An electrician turns this part with a small screwdriver, a few times a year, to choose one of six timing modes. It shows the mode's letter and turns a switch gear.

Datum: its own axis, z = 0 at the face plate's front, forward positive, mm.
- Stub axle: diameter 1.8, from the floor at z -5.2 to -2.6.
- Face plate: back at z -1, hole 4.5; film front at 0.1.
- Letter window 3.4 x 2.4, centred 4.0 above the axis.
- Switch gear: acetal, module 0.4, 20 degrees, 30 teeth, z -5.0 to -3.6, centre 9.0 away at 240 degrees. It clicks every 30 degrees and resists with up to 15 mN m. Its hub, radius 3.2, rises to z -2.3.
- A plate moves at z -2.25 and forward, 4.2 or more from the axis.
- Side walls 5.7 away.
- For timing, a jig pin passes 5.0 from the axis, toward the gear, into a 1.0 hole in the gear, in the first mode.
- 100,000 a year.

Six letters should fill one turn, so each 30 degree click of the gear must turn the selector 60 degrees. That sets 15 teeth against 30.

The letters ride on a disc 10.8 mm across. At 4 mm radius they stand 4.0 mm apart, more than the 3.4 mm window, so one shows at a time. The disc lies from z -3.3 to -2.4, 0.3 mm in front of the gear's teeth and 0.15 mm behind the moving plate. A notch in its rim, 1.0 mm wide and between two letters, takes the jig's pin, which must be 0.8 mm to have 0.1 mm of play a side.

The head is 4.2 mm across and flush with the film. Its cross recess has one slot right across, which takes a flat blade too. A 5.0 mm collar behind the 4.5 mm hole keeps the part in.

It is one acetal injection moulding, which runs dry on the stub. Acetal on an acetal gear wears faster than unlike plastics, acceptable for a few turns a year.

CAD program (CadQuery, mm):

```python
"""Mode selector, seen from the front: x right, y up. It is drawn 36 degrees (MODE_TURN) clockwise of its first mode."""

from math import acos, cos, degrees, radians, sin, tan
import cadquery as cq

PLAY = 0.1  # a side, between moulded pieces
END_PLAY = 0.2  # along the axis, at latches and behind what is trapped


def polar(radius, angle):
    return radius * cos(radians(angle)), radius * sin(radians(angle))


def meshed(teeth, way, wheel_teeth, wheel_turn=0, near=0):
    """The turn, nearest to `near`, at which a gear meshes with the wheel that lies along `way`."""
    turn = way + (180 + (way + 180 - wheel_turn) * wheel_teeth) / teeth
    return turn + round((near - turn) * teeth / 360) * 360 / teeth


PLATE_T = 1
FILM_T = 0.1
HEAD_D, CROSS_W, CROSS_L, CROSS_DEEP = 4.2, 0.9, 3.2, 1.4
FLOOR_Z = -5.2
MODULE, BACKLASH, PRESSURE_ANGLE = 0.4, 0.06, 20
PINION = 15
WHEEL = 30
MODE_WAY = 240
MODE_TURN, INDEX_R, INDEX_D = meshed(PINION, MODE_WAY, WHEEL, near=30), 5, 1  # a jig's pin through disc and switch gear times the letter to the gear
GEAR_BACK_Z = FLOOR_Z + END_PLAY
PINION_Z = -3.3
COLLAR_R, STUB_D, STUB_Z, MODE_DISC_D, MODE_DISC_T = 2.5, 2, -2.6, 10.8, 0.9


def gear_outline(workplane, teeth):
    """Involute spur gear with a tooth on +x."""
    pitch_r = MODULE * teeth / 2
    base_r, root_r, tip_r = pitch_r * cos(radians(PRESSURE_ANGLE)), pitch_r - 1.25 * MODULE, pitch_r + MODULE

    def involute(r):
        return tan(acos(base_r / r)) - acos(base_r / r)

    def half_angle(r):
        return 90 / teeth + degrees(involute(pitch_r) - involute(r) - BACKLASH / 4 / pitch_r)

    base, pitch, tip = half_angle(base_r), half_angle(pitch_r), half_angle(tip_r)
    outline = workplane.moveTo(*polar(root_r, -base))
    for i in range(teeth):
        a = 360 * i / teeth
        outline = (
            outline.lineTo(*polar(base_r, a - base))
            .threePointArc(polar(pitch_r, a - pitch), polar(tip_r, a - tip))
            .threePointArc(polar(tip_r, a), polar(tip_r, a + tip))
            .threePointArc(polar(pitch_r, a + pitch), polar(base_r, a + base))
            .lineTo(*polar(root_r, a + base))
            .threePointArc(polar(root_r, a + 180 / teeth), polar(root_r, a + 360 / teeth - base))
        )
    return outline.close()


def at(z):
    return cq.Workplane("XY", origin=(0, 0, z))


gear = gear_outline(at(GEAR_BACK_Z), PINION).extrude(PINION_Z - GEAR_BACK_Z)
head = at(PINION_Z).circle(HEAD_D / 2).extrude(FILM_T - PINION_Z)

# carries the mode letters past their window
notch = (  # index notch, between two letters
    at(PINION_Z)
    .center(INDEX_R + INDEX_D / 2, 0)
    .slot2D(2 * INDEX_D, INDEX_D)
    .extrude(MODE_DISC_T)
    .rotate((0, 0, 0), (0, 0, 1), MODE_WAY - MODE_TURN)
)
disc = at(PINION_Z).circle(MODE_DISC_D / 2).extrude(MODE_DISC_T).cut(notch)

# collar behind the face plate
collar = at(PINION_Z).circle(COLLAR_R).extrude(-PLATE_T - PLAY - PINION_Z)

# cross recess; its long slot takes a flat blade too
cross = (
    at(FILM_T).rect(HEAD_D + 2, CROSS_W).extrude(-CROSS_DEEP)
    .union(at(FILM_T).rect(CROSS_W, CROSS_L).extrude(-CROSS_DEEP))
)
stub = at(GEAR_BACK_Z).circle(STUB_D / 2).extrude(STUB_Z + PLAY - GEAR_BACK_Z)

result = gear.union(disc).union(collar).union(head).cut(cross).cut(stub)
```
